- What it is: the visible eye of a toy lizard, dark by day and glowing when the toy is on.
- Datum: the flat seat inside the head's shell; the eye looks outward from it.
- Window in the shell: about 16 mm across, with a pointed front corner that reaches 10.1 mm from the centre. Any gap there must stay under 0.5 mm.
- Behind: a black disc, 18.5 mm across, is glued on and carries a white 3 mm LED on the centreline. The LED's tip reaches 0.1 mm past the seat.
- Fitted from inside, and must not push out or in under a child's finger.
- Scratches, drops, indoor light.
- Two per toy: 200,000 a year, the same part left and right.

The eye must let light out yet hide the lamp, so it is moulded in smoked polycarbonate. This also takes drops better than other clear plastics. A polished cavity gives the gloss without further work.

It is a round dome, which lets one mould serve both sides. The dome has a 10 mm radius, is 15.6 mm across at its foot to pass the window, and stands 3.7 mm proud. Its wall is an even 1.2 mm, which moulds clear without sink marks and leaves about 2.4 mm over the LED's tip.

A flange 19.5 mm across and 1.1 mm thick lies behind the shell. Its 9.75 mm radius fills the window's pointed corner but for the last 0.4 mm. It also stops the eye from coming out, gives the glue its area, and hides the gate's mark.

The part in FreeCAD (millimetres):

```python
"""Eye."""

import math
import FreeCAD as App
import Part
from FreeCAD import Vector

EYE_R, EYE_D, EYE_FLANGE_D, EYE_FLANGE_T, EYE_WALL = 10, 16, 19.5, 1.1, 1.2

high = EYE_R - math.sqrt(EYE_R ** 2 - (EYE_D / 2 - 0.2) ** 2)
center = Vector(0, 0, high - EYE_R)

dome = Part.makeSphere(EYE_R, center).common(
    Part.makeBox(2 * EYE_R, 2 * EYE_R, EYE_R, Vector(-EYE_R, -EYE_R, 0)))
flange = Part.makeCylinder(EYE_FLANGE_D / 2, EYE_FLANGE_T, Vector(0, 0, -EYE_FLANGE_T))
part = dome.fuse(flange).cut(Part.makeSphere(EYE_R - EYE_WALL, center))

result = part.removeSplitter()
Part.show(result)
```
